Please design the stiff cover that closes a robot hand's palm and gives its silicone skin a shape. Datum: centre of the mounting face; x to the little finger, y out of the palm, z to the fingertips.

- Skin: 0.9 mm thick, over the outside except the top 3.5 mm, which stays bare. Its hem, 1 mm thick, hooks behind your edge from y = 1.6.
- Frame: front face at y = 11.3, with M2 threads at (x, z) −19.1, 81; 18.9, 78; 17.0, 50.
- A shell screw at 17.7, 61 must stay reachable.
- Thumb socket: 37 mm across, round an axis through x = −27, y = 28.7, z = 43 that leans 15° from z, out of the palm; cut off flat at the back, at y = 11.8.
- Wheel guard: closes the palm under the socket, and carries the skin's edge on the thumb's side from the wrist up to z = 39.6.
- Four finger nuts with 8 mm pins pass through the upper end, near z = 95.
- Side bands, 1.5 mm thick, end at y = 1.4. A hand's grip must not push them in between z = 50 and 90.

Indoors, −10 to 40 °C; 1,500 a year.

The outside is a free-form surface with many openings, and 1,500 a year carries a mould. PC-ABS is tough enough for knocks at −10 °C. The wall is 1.2 mm and everything draws along y, so the mould needs no slides.

The edge stops at y = 2.6, which leaves the hem its 1 mm to hook behind. Three bosses reach down to the frame, with countersunk screws whose heads lie below the surface, clear of the skin. A further hole lets a driver through to the shell screw.

The thumb's window runs up to z = 66, clear of the socket. Its side wall stays down to the wheel guard, so the skin keeps an edge to hold on to there. Four notches, 9.2 mm wide, let the nuts and their 8 mm pins pass.

Three ribs on each side, 1 mm thick, reach 3 mm behind the bands' edges and back them against a squeeze.

The model, in FreeCAD:

```python
"""Palm cover. Gives the skin its shape, and closes the palm below the knuckles."""

import math
import FreeCAD as App
import Part
from FreeCAD import Vector

CLEAR = {1.6: 1.8, 2: 2.2, 2.5: 2.8, 3: 3.4}
THRUST = (4, 9, 4)
DRAFT = 0.02  # of plain walls, as a slope
WRIST_H = 18
SEAM = 1.5
PALM_ROWS = (
    (18, -24.5, 24.5, -22.5, 22.5, 2.1, 2.1, SEAM, 0),
    (23, -29.5, 28.5, -22.2, 22.5, 2.3, 2.9, SEAM, 0),
    (30, -33.5, 32.5, -22.5, 22.5, 2.6, 3.8, SEAM, 0),
    (40, -37, 36, -22.6, 21.5, 2.9, 4.2, SEAM, 0),
    (60, -39.5, 39.5, -22, 17.5, 3.1, 4.5, SEAM, 0),
    (80, -40.5, 41.3, -20.6, 15.8, 3.2, 4.6, SEAM, 0.15),
    (95, -41, 42, -19.6, 14.8, 3.3, 4.6, SEAM, 0.45),
    (108, -41, 41.8, -19, 14.5, 3.4, 4.6, SEAM, 0.7),
    (117, -40.3, 41, -18.3, 14.5, 3.5, 4.6, SEAM, 0.8),
    (126, -38.5, 39, -17.3, 14.5, 3.5, 4.6, SEAM, 0.8),
)
FLUTE_PITCH = 20.5
SHELL_WALL, SKIN_WALL, COVER_WALL, GAP = 1.5, 0.9, 1.2, 0.1
SKIN_HEM = (0.7, 1.0)  # hooks behind the palm cover's rim: inward and thick
LEDGE_Z = 95
LEDGE_FALL = 0.07
FIN, FIN_LAP = (2.2, 1), 3  # the ribs, wide and thick, reach so far behind the side bands' edges
COVER_FINS_Z = (52, 70, 86)
GUARD_TOP = -10
FINGERS = {  # x, y, z, splay
    "index": (-30.2, -5.5, 116, -2),
    "middle": (-9.3, -8, 119, 0),
    "ring": (11.2, -8, 116, 3),
    "little": (31.6, -5.5, 112, 5),
}
LINK_W = 8
SCREW_Y = 11
NUT = 7
GUIDE_WALL = 1.3
COVER_SCREWS = ((0, 81), (2, 78), (2, 50))
SHELL_SCREWS_Z = (102.5, 61)
COVER_HEADS = 14.3
THUMB_ROOT = (-27, 28.7, 43)
THUMB_LEAN = 15


def knuckle(f):
    x, y, z, splay = f
    return App.Placement(Vector(x, y, z), App.Rotation(Vector(0, 1, 0), splay))


def rib_x(k, z):
    """The middle of the frame's rib between finger k and the next, at that height."""
    pair = list(FINGERS.values())[k : k + 2]
    return sum(fx + (z - fz) * math.tan(math.radians(splay)) for fx, fy, fz, splay in pair) / 2


LOW_SHELL_SCREWS = [(rib_x(k, SHELL_SCREWS_Z[1]), SHELL_SCREWS_Z[1]) for k in (0, 2)]
PALM_SCREWS = [(rib_x(k, z), z) for k, z in COVER_SCREWS]
FRAME_FRONT = FINGERS["index"][1] + SCREW_Y + THRUST[1] / 2 + GUIDE_WALL
FRONT = Vector(0, 1, 0)


def spline(through, start, end):
    """A cubic spline that passes the points at parameters 0, 1, 2..., with the given derivatives at its ends."""
    last = len(through) - 1
    factors, parts = [0.0], [start]
    for k in range(1, last):
        factors.append(1 / (4 - factors[-1]))
        parts.append(((through[k + 1] - through[k - 1]) * 3 - parts[-1]) * factors[-1])
    slopes = [end]
    for k in range(last - 1, -1, -1):
        slopes = [parts[k] - slopes[0] * factors[k]] + slopes
    poles = [through[0], through[0] + start * (1 / 3)]
    for k in range(1, last):
        poles.append(through[k] * 2 - through[k + 1] + (slopes[k] * 2 + slopes[k + 1]) * (1 / 3))
    poles += [through[-1] - end * (1 / 3), through[-1]]
    curve = Part.BSplineCurve()
    curve.buildFromPolesMultsKnots(poles, [4] + [1] * (last - 1) + [4], [float(k) for k in range(last + 1)], False, 3)
    return curve.toShape()


def section(z, x0, x1, y0, y1, behind, before, mid, flute, draft, points):
    """An outline square to z: two superellipse halves that meet at y = mid and lean in from there by the draft."""
    x, half, edges = (x0 + x1) / 2, (x1 - x0) / 2, []
    for high, power in ((y1 - mid, before), (y0 - mid, behind)):
        inward = min(draft * abs(high), 0.6 * half)
        fine = []
        for k in range(401):
            t = k * math.pi / 400
            rise = abs(math.sin(t)) ** (2 / power) if 0 < k < 400 else 0
            across = x + (half - inward * rise) * math.copysign(abs(math.cos(t)) ** (2 / power), math.cos(t))
            wave = (across - FINGERS["middle"][0]) / FLUTE_PITCH
            dip = flute * math.sin(math.pi * wave) ** 2 if high < 0 and -1 < wave < 2 else 0
            fine.append(Vector(across, mid + high * rise + dip, z))
        run = [0]
        for a, b in zip(fine, fine[1:]):
            run.append(run[-1] + (b - a).Length)
        through, i = [fine[0]], 0
        for k in range(1, points):
            s = run[-1] * k / points
            while run[i + 1] <= s:
                i += 1
            through.append(fine[i] + (fine[i + 1] - fine[i]) * ((s - run[i]) / (run[i + 1] - run[i])))
        through.append(fine[-1])
        start, end = [Vector(-inward, side * high, 0).normalize() * (run[-1] / points) for side in (1, -1)]
        edges.append(spline(through, start, end))
    return Part.Wire(edges)


def evenly(rows, count):
    """Rows at even steps, on curves that pass through the given ones and never overshoot them."""
    steps = [math.hypot(b[0] - a[0], max(abs(v - u) for u, v in zip(a[1:5], b[1:5]))) for a, b in zip(rows, rows[1:])]
    rates = [[(v - u) / h for u, v in zip(a, b)] for a, b, h in zip(rows, rows[1:], steps)]
    slopes = [rates[0], *([2 * p * q / (p + q) if p * q > 0 else 0 for p, q in zip(a, b)] for a, b in zip(rates, rates[1:])), rates[-1]]
    out = []
    for i in range(count):
        s, k = i * sum(steps) / (count - 1), 0
        while k < len(steps) - 1 and s > steps[k]:
            s, k = s - steps[k], k + 1
        t, h = s / steps[k], steps[k]
        out.append([(1 + 2 * t) * (1 - t) ** 2 * a + t * (1 - t) ** 2 * h * p + t * t * (3 - 2 * t) * b + t * t * (t - 1) * h * q for a, b, p, q in zip(rows[k], rows[k + 1], slopes[k], slopes[k + 1])])
    return out


def palm(wall, draft=1.5, points=26, count=22):
    """The room inside the palm's wall, which runs past the open ends."""
    rows = [list(r) for r in PALM_ROWS]
    near = [(rows[max(k - 1, 0)], rows[min(k + 1, len(rows) - 1)]) for k in range(len(rows))]
    rows = [[r[0], *(r[i] + wall * math.hypot(1, (b[i] - a[i]) / (b[0] - a[0])) * (1 if i % 2 else -1) for i in range(1, 5)), *r[5:]] for r, (a, b) in zip(rows, near)]
    rows[0] = [u - (v - u) * wall / (rows[1][0] - rows[0][0]) for u, v in zip(rows[0], rows[1])]
    rows[-1][0] += wall
    wires = [section(*r, math.tan(math.radians(draft)), points) for r in evenly(rows, count)]
    return Part.makeLoft(wires, True, False, False, 8)


def prism(corners, along):
    """A polygon, carried along a vector."""
    return Part.Face(Part.makePolygon(corners + corners[:1])).extrude(along)


def block(x, y, z):
    return Part.makeBox(x[1] - x[0], y[1] - y[0], z[1] - z[0], Vector(x[0], y[0], z[0]))


def rounded(x0, x1, z0, z1, radius, y):
    """A rectangle with round corners, square to y."""
    arcs = []
    for x, z, turn in (
        (x1 - radius, z1 - radius, 0),
        (x0 + radius, z1 - radius, 90),
        (x0 + radius, z0 + radius, 180),
        (x1 - radius, z0 + radius, 270),
    ):
        angles = [math.radians(turn + a) for a in (0, 45, 90)]
        arcs.append([Vector(x + radius * math.cos(a), y, z + radius * math.sin(a)) for a in angles])
    edges = []
    for a, b in zip(arcs, arcs[1:] + arcs[:1]):
        edges += [Part.Arc(*a).toShape(), Part.makeLine(a[2], b[0])]
    return Part.Wire(edges)


def pocket(x, y, z, radius, taper):
    """A pocket along y, which narrows toward the back by the taper."""
    grow = -(y[1] - y[0]) * math.tan(math.radians(taper))
    front = rounded(x[0], x[1], z[0], z[1], radius, y[1])
    back = rounded(x[0] - grow, x[1] + grow, z[0] - grow, z[1] + grow, radius + grow, y[0])
    return Part.makeLoft([front, back], True, True)


def lathe(x, y, z, *profile):
    """A turned body along y, from (diameter, height) corners."""
    corners = [Vector(x + d / 2, y + h, z) for d, h in profile]
    return Part.Face(Part.makePolygon(corners + corners[:1])).revolve(Vector(x, y, z), FRONT, 360)


def post(x, z, y, d, taper=1):
    """A boss along y that widens from y[0] to y[1]."""
    length = y[1] - y[0]
    return Part.makeCone(d / 2, d / 2 + length * math.tan(math.radians(taper)), length, Vector(x, y[0], z), FRONT)


shell_room = palm(SHELL_WALL)
mid_wall = palm(SKIN_WALL + COVER_WALL / 2)


def inside_wall(solids):
    """Bosses and ribs, cut off in the middle of the wall that they stand on."""
    return [solid.common(mid_wall) for solid in solids]


def fin(side, z, edge, root):
    """A rib along y from its root, whose tip passes a gap inside the side band's edge at y = edge and has a lead-in."""
    (wide, thick), onward = FIN, math.copysign(1, edge - root)
    inner_line = shell_room.common(Part.makeLine(Vector(side * 60, edge, z), Vector(0, edge, z)))
    outer = max(abs(v.X) for v in inner_line.Vertexes) - GAP
    wires = []
    for along, lead_in in ((-abs(edge - root), 0), (FIN_LAP - 1, 0), (FIN_LAP, 0.6)):
        grow = -along * DRAFT / 2
        x, y = side * (outer - (wide + lead_in) / 2), edge + onward * along
        dx, dz = (wide - lead_in) / 2 + grow, thick / 2 + grow
        corners = [Vector(x + i * dx, y, z + k * dz) for i, k in ((-1, -1), (1, -1), (1, 1), (-1, 1))]
        wires.append(Part.makePolygon(corners + corners[:1]))
    return Part.makeLoft(wires, True, True)


def above_ledge(rise=0.0, slope=DRAFT):
    corners = [(x, LEDGE_Z - LEDGE_FALL * x + rise) for x in (-60, 60)] + [(60, 140), (-60, 140)]
    return prism([Vector(x, -40, z + 40 * slope) for x, z in corners], Vector(0, 80, -80 * slope))


COVER_RIM = SEAM + GAP + SKIN_HEM[1]


def cover_fins():
    """They back the edges of the side bands; the lowest on the thumb's side also props the cover against the frame."""
    return inside_wall([fin(side, z, SEAM - GAP, 18) for z in COVER_FINS_Z for side in (1, -1)])


def cover_room():
    bosses = inside_wall([post(x, z, (FRAME_FRONT, 25), 6.6) for x, z in PALM_SCREWS])
    return palm(SKIN_WALL + COVER_WALL).cut(above_ledge(-COVER_WALL)).cut(bosses)


def cover_window():
    """For the thumb's root. The side wall and its rim run on behind the socket, down to the wheel guard."""
    low = THUMB_ROOT[2] + (GUARD_TOP + GAP + (THUMB_ROOT[1] - COVER_RIM) * math.sin(math.radians(THUMB_LEAN))) / math.cos(math.radians(THUMB_LEAN))
    corners = ((-3, low), (FRAME_FRONT, low + 0.3), (FRAME_FRONT, 70), (-3, 70))
    side_wall = prism([Vector(-70, y, z) for y, z in corners], Vector(40, 0, 0))
    return pocket((-60, -5), (0, 40), (0, 66), 14, 1).cut(side_wall)


def cover_notches():
    """For the nuts and their pins."""
    notch = pocket((-LINK_W / 2 - 0.6, LINK_W / 2 + 0.6), (0, SCREW_Y + NUT / 2 + 0.5), (-30, 0), 1, -1)
    return [notch.transformed(knuckle(f).toMatrix()) for f in FINGERS.values()]


def cover_holes():
    """Its own countersinks, and the driver's way to the shell screw that it hides."""
    access = post(*LOW_SHELL_SCREWS[1], (COVER_HEADS - 2, 25), 4.4, 3)
    return [access] + [lathe(x, COVER_HEADS, z, (0, 8), (4.8, 8), (4.5, 0), (CLEAR[2], -1.15), (CLEAR[2], FRAME_FRONT - COVER_HEADS), (0, FRAME_FRONT - COVER_HEADS)) for x, z in PALM_SCREWS]


part = palm(SKIN_WALL)
part = part.common(block((-50, 50), (COVER_RIM, 30), (WRIST_H, 140)))
part = part.cut(above_ledge())
part = part.cut(cover_room())
part = part.multiFuse(cover_fins()).removeSplitter()
part = part.cut([cover_window(), *cover_notches(), *cover_holes()])

result = part.removeSplitter()
Part.show(result)
```
